This strip seals the short side of a lid on a cleanroom fan box against 300 Pa from inside. Take as datum the line where the wall's outer face meets the plane of the lid's flat underside. The strip sits on a metal flange that falls inward at 45 degrees, ending 15 mm in. Carried on outward past the rounded bend, its upper face would meet the wall's outer face 4.2 mm above that line; the bend itself tops out level with the lid's underside. The wall is 595 mm long outside, and similar strips meet this one at right angles at both corners. The lid stops on metal, so the strip only has to fill the wedge between flange and lid. The lid's weight, about 48 N per metre of seal, should close it; ten screws through the lid's turned-down rim then hold it against the pressure. Air is at 5 to 40 °C, silicone is banned, and the lid comes off every few years. Quantity: 6,000 a year.

With only 48 N per metre to close it, a solid strip would hold the lid up. I use a hollow tube of extruded EPDM sponge, 8 mm across with a 1 mm wall, on a foot 6 mm wide that is glued to the flange.

The foot's middle lies 12 mm down the slope, measured from where the flange's upper face, carried on, would meet the wall's outer face. There the free tube stands 2.6 mm above the lid's plane, so the closed lid squeezes it by 2.6 / 8 = 32%. That takes up waviness in folded sheet without flattening the tube.

Both ends are cut at 45 degrees in plan, so that the strips meet tube to tube and can be glued into a closed ring. Along its longest edge the strip measures 582 mm. Sponge varies in stiffness, so the closing force should be checked on each delivery.

Without vents, the closed ring would trap its air. Squeezed from 6 to 3.4 mm high, the bore loses up to a fifth of its area; the air then rises by some 23 kPa and, over a contact 4 mm wide, pushes back with about 90 N per metre, against the 48 that close the lid. So the strip has six 2 mm holes, 100 mm apart, through the side of the tube that faces into the box, and none through the other side, or it would leak. Glue may close the bore at the corners, so I ask the designer of the strips that meet this one for the same 2 mm holes every 100 mm, on the same side.

The part in build123d (millimetres):

```python
"""Short gasket."""

from math import sqrt
from build123d import *

SHEET, THICK = 1.5, 3  # the lid is walked on; every bend has an inside radius of one thickness
FOOT_W = 600
TOE = 2.5
WIDTH = FOOT_W - 2 * TOE
TOP = 238
UNDER = TOP - THICK
PEAK = UNDER + 2 * SHEET * sqrt(2)  # where the outer faces of wall and flange would meet
GASKET_D, GASKET_WALL, GASKET_FOOT, GASKET_AT = 8, 1, 6, 12
VENT_D, VENT_X = 2, range(-250, 251, 100)


def gasket_section():  # drawn free
    """A vented sponge tube on an adhesive foot. The weight of lid and fan squeezes it by a third."""
    with BuildSketch() as section:
        Circle(GASKET_D / 2, align=(Align.CENTER, Align.MIN))
        Rectangle(GASKET_FOOT, 2 * GASKET_WALL, align=(Align.CENTER, Align.MIN))
        with Locations((0, GASKET_D / 2)):
            Circle(GASKET_D / 2 - GASKET_WALL, mode=Mode.SUBTRACT)
    return Pos(0, PEAK - UNDER) * Rot(0, 0, -45) * Pos(GASKET_AT, 0) * section.sketch


section = gasket_section()
length = WIDTH

with BuildPart() as rail:
    extrude(Plane.YZ * section, length, both=True)
    for side in (-1, 1):
        split(bisect_by=Plane((side * length / 2, 0, 0), z_dir=(-side, -1, 0)))
    # Vents, from the middle of the bore out through the side that faces into the box
    y, z = (GASKET_AT + GASKET_D / 2) / sqrt(2), PEAK - UNDER - (GASKET_AT - GASKET_D / 2) / sqrt(2)
    with Locations(*[Pos(x, y, z) * Rot(-90, 0, 0) for x in VENT_X]):
        Cylinder(VENT_D / 2, GASKET_D, align=(Align.CENTER, Align.CENTER, Align.MIN), mode=Mode.SUBTRACT)

result = rail.part
```
